- Holds a robot's cable bundle, 18 mm thick, on the upright axis inside the turret, where it twists as the robot turns ±165°.
- Datum: the machined pad it stands on (z = 0) and the turning axis (x = y = 0).
- Fixing: two M6 threads at x = −62, y = ±18. The pad runs from x = −74 to −30 and is 60 mm wide.
- Keep clear: a seal in the pad, 85 mm across on the axis, and a cable sleeve that stands 3 mm proud inside it.
- The bundle is free to twist from z = −144 up to the tie. It may twist at most 0.4° per mm.
- A motor with its plugs stands behind, from x = 20. Headroom 340 mm.
- Pull on the tie about 20 N. Two cable ties must be able to grip.
- Closed, dust-free space; 400 a year.

The twist limit sets the height: 165 / 0.4 = 412 mm of free bundle, so the tie must sit at least 268 mm above the pad. I put it at 288 mm, which gives 432 mm and 0.38° per mm.

A strip of 4 mm S235, laser-cut and bent twice, is enough. Its foot lies outside the seal. From there the leg leans inward over 270 mm, and a short upright end brings its face to x = −12. An 18 mm bundle tied against it runs within 3 mm of the axis, so it twists and doesn't swing.

Two 8 mm holes, 20 mm apart, take the ties. At 56 mm the strip nearly fills the pad, and 20 N at the tie bends it about 20 × 288³ / (3 × 210,000 × 299) = 2.5 mm, which a cable doesn't mind. Zinc plating keeps off rust.

The part in CadQuery (millimetres):

```python
"""Harness bracket."""

import math
import cadquery as cq

CLEARANCE = 6.6  # M6
BRACKET_BOLTS = [(-62, 18), (-62, -18)]
THICK = 4
WIDE = 56
BRACKET_HEEL, BRACKET_NECK, TIE_ABOVE = -73, (-14, 272), 16  # tall, so that the bundle's twist spreads over a long free length
BRACKET_TOE = -46
TOP = BRACKET_NECK[1] + TIE_ABOVE + 12

# The strip's middle runs through the toe and the neck; its faces meet half a thickness to either side
half = THICK / 2
slope = math.atan2(BRACKET_NECK[1] - half, BRACKET_NECK[0] - BRACKET_TOE)
toe_shift = half * math.tan(slope / 2)
neck_shift = half * math.tan((math.pi / 2 - slope) / 2)

outer_toe = (BRACKET_TOE + toe_shift, 0)
outer_neck = (BRACKET_NECK[0] + half, BRACKET_NECK[1] - neck_shift)
inner_neck = (BRACKET_NECK[0] - half, BRACKET_NECK[1] + neck_shift)
inner_toe = (BRACKET_TOE - toe_shift, THICK)


def bend(corner):
    return cq.selectors.NearestToPointSelector((corner[0], 0, corner[1]))


# A bent strip with an inner radius of one thickness
bracket = (
    cq.Workplane("XZ")
    .polyline([
        (BRACKET_HEEL, 0),
        outer_toe,
        outer_neck,
        (outer_neck[0], TOP),
        (inner_neck[0], TOP),
        inner_neck,
        inner_toe,
        (BRACKET_HEEL, THICK),
    ])
    .close()
    .extrude(WIDE / 2, both=True)
    .edges(bend(outer_toe) + bend(outer_neck))
    .fillet(2 * THICK)
    .edges(bend(inner_toe) + bend(inner_neck))
    .fillet(THICK)
)

bolt_holes = (
    cq.Workplane("XY", origin=(0, 0, -half))
    .pushPoints(BRACKET_BOLTS)
    .circle(CLEARANCE / 2)
    .extrude(2 * THICK)
)
tie_holes = (
    cq.Workplane("YZ", origin=(BRACKET_NECK[0] - THICK, 0, 0))
    .pushPoints([(-10, BRACKET_NECK[1] + TIE_ABOVE), (10, BRACKET_NECK[1] + TIE_ABOVE)])
    .circle(4)
    .extrude(2 * THICK)
)

result = bracket.cut(bolt_holes).cut(tie_holes)
```
